Dust and splashes must stay out of a small wiring box on a robot's tool changer. This seal lies between the box and the contact block screwed on top.

- Box: flat top, 54 x 48 mm. Its opening is 30 x 37 mm with 7.5 mm corners, 1 mm off centre along the 48 mm side.
- Block: a recess in its underside, 51 x 45 mm with 2.5 mm corners and 1 mm deep. The rim around it closes on the box, metal to plastic.
- Four M3 screws, at ±18.5 and ±12.5 mm from the centre, pass through the joint. They cannot press hard.
- Wires and solder joints fill the opening.
- 300 a year, each replaced when the box is opened.

Four M3 screws in a plastic block call for a soft seal. Closed-cell foam needs little force and soaks up no water.

The recess is 1 mm deep, so a 1.5 mm sheet is squeezed by a third when the rim closes. The rim, not the screw torque, sets the squeeze.

The outline is 50.6 x 44.6 mm, 0.2 mm a side inside the recess, so no foam is caught under the rim. The opening follows the box. This leaves 2.8 mm of foam at the narrowest side and 10.3 mm at the sides with the screws, whose holes are 3.4 mm. Laser cutting needs no die, which suits a few hundred pieces.

The model, in OpenSCAD:

```openscad
// Block gasket.

$fn = 96;

CLEAR_3 = 3.4;
SIGNAL_W = 54;
SIGNAL_L = 48;
SIGNAL_R = 4;
BLOCK_SCREWS = [for (x = [-18.5, 18.5], y = [-12.5, 12.5]) [x, y]];
ROOM_W = 30;
ROOM_L = 37;
ROOM_R = 7.5;
ROOM_Y = -1;
GASKET_T = 1.5;
GASKET_INSET = 1.7;
eps = 0.01;

module rounded_rectangle(w, l, r) {
    offset(r) square([w - 2 * r, l - 2 * r], center = true);
}

module room_outline() {
    translate([0, ROOM_Y]) rounded_rectangle(ROOM_W, ROOM_L, ROOM_R);
}

module block_outline(inset = 0) {
    rounded_rectangle(SIGNAL_W - 2 * inset, SIGNAL_L - 2 * inset, SIGNAL_R - inset);
}

module drilled(z, points, d, depth) {
    for (p = points)
        translate([p[0], p[1], z - depth - eps])
            cylinder(d = d, h = depth + 2 * eps);
}

difference() {
    linear_extrude(GASKET_T) block_outline(GASKET_INSET);
    translate([0, 0, -eps]) linear_extrude(GASKET_T + 2 * eps) room_outline();
    drilled(GASKET_T, BLOCK_SCREWS, CLEAR_3, GASKET_T);
}
```
